The posts of a cleanroom wafer dryer's frame are 30 x 30 x 3 mm 304 stainless tube. At mid-height, a member on each side joins the front post to the rear post and carries the upper process module.

- Datum: front face of the upright rear post. At the member's axis, the front post's rear face lies 590.9 mm ahead and leans back 10 degrees.
- Two crosswise bars, 40 x 10 mm, meet the inner face at mid-height, centred 109 and 504 mm from the datum. They carry the 49 kg module on both members. While it is slid in, one bar may take it all.
- Wiring ducts are held to the inner face by one M4 screw each: at 340 mm on the right, at 168 mm on the left.
- The side skin lies against the outer face. Its hooks reach over the member with a gap of 30.5 mm.
- Wiped with water and alcohol.
- 80 a year.

The rail has to fill the space between an upright and a leaning post and hold half a module. I saw it from the posts' own 30 x 30 x 3 mm 304 tube and weld it in. It then lies flush with the posts on both faces and leaves the skin's hooks 0.5 mm of play.

The front end is cut at 10 degrees to meet the leaning post, and the rear end is square. The length on the axis is 590.9 mm.

With the module on the rear bar alone, each rail takes 49 x 9.81 / 2 = 240 N. That bends it with 240 x 109 x 482 / 591 = 21 N m, or about 9 MPa, so strength doesn't decide the section.

Each rail has both M4 duct holes, at 168 and 340 mm from the rear, so one part fits left and right. The holes pass through both walls and also let the air out while the ends are welded shut. The 3 mm wall gives an M4 screw four turns of thread.

The part in build123d (millimetres):

```python
"""Middle rail. The origin is on its axis at the leaning front post; y points up, and z runs back to the rear post's front face, the brief's datum, at z = 590.9."""

import math
from build123d import *

def sin(angle):
    return math.sin(math.radians(angle))


def cos(angle):
    return math.cos(math.radians(angle))


def tan(angle):
    return math.tan(math.radians(angle))


DEPTH = 760
SKIRT_Z = 55  # lower edge of the skins
BASE_H, CHAMBER_H, CONTROL_H = 515, 530, 225
TILT = 10  # degrees by which the front posts lean back
SKIN = 10
KNEE_Z = SKIRT_Z + BASE_H
STEP_Z = CHAMBER_H * cos(TILT)
BROW_Z = KNEE_Z + 2 * STEP_Z
HEIGHT = BROW_Z + CONTROL_H
INNER_Y = DEPTH - SKIN
INNER_Z = HEIGHT - SKIN
TUBE, TUBE_WALL, TUBE_R = 30, 3, 4
BAY_FRONT = SKIN + TUBE
BAY_REAR = INNER_Y - TUBE
FLOOR_Z = 80
SHELF_Z = KNEE_Z - 20  # middle of the lower shelf's rails and bars
RAIL_Z = (FLOOR_Z + TUBE / 2, SHELF_Z, SHELF_Z + STEP_Z, BROW_Z + TUBE / 2, INNER_Z - TUBE / 2)
MIDDLE_RAIL_Y = BAY_FRONT / cos(TILT) + (RAIL_Z[2] - KNEE_Z) * tan(TILT)
DUCT_Y = (374, 552)
SIGNAL_RISER_Y = DEPTH / 2
POWER_RISER_Y = DUCT_Y[1]
UNDER = (Align.CENTER, Align.CENTER, Align.MAX)


def fore(y, x=0, z=0):
    return Plane((x, y, z), (1, 0, 0), (0, -1, 0)).location


def aft(y, x=0, z=0):
    return Plane((x, y, z), (-1, 0, 0), (0, 1, 0)).location


def aside(side, x, y=0, z=0):
    return Plane((x, y, z), (0, side, 0), (side, 0, 0)).location


def drill(places, d, depth):
    with Locations(*places):
        Cylinder(d / 2, depth, align=UNDER, mode=Mode.SUBTRACT)


length = BAY_REAR - MIDDLE_RAIL_Y
start = TILT
end = 0
front = ()
across = [y - MIDDLE_RAIL_Y for y in (SIGNAL_RISER_Y, POWER_RISER_Y)]
top = ()
across_d = 4

with BuildPart() as tube:
    with BuildSketch(Plane.XY.offset(-TUBE)):
        RectangleRounded(TUBE, TUBE, TUBE_R)
        RectangleRounded(TUBE - 2 * TUBE_WALL, TUBE - 2 * TUBE_WALL, TUBE_R - TUBE_WALL, mode=Mode.SUBTRACT)
    extrude(amount=length + 2 * TUBE)
    split(bisect_by=Plane((0, 0, 0), z_dir=(0, -sin(start), cos(start))), keep=Keep.TOP)
    split(bisect_by=Plane((0, 0, length), z_dir=(0, -sin(end), cos(end))), keep=Keep.BOTTOM)
    if front or top:
        drill([*(fore(-TUBE / 2, x, z) for x, z in front), *(aft(TUBE / 2, 0, z) for z in top)], 5, TUBE_WALL)
    if across:
        drill([aside(1, TUBE / 2, 0, z) for z in across], across_d, TUBE)

result = tube.part
```
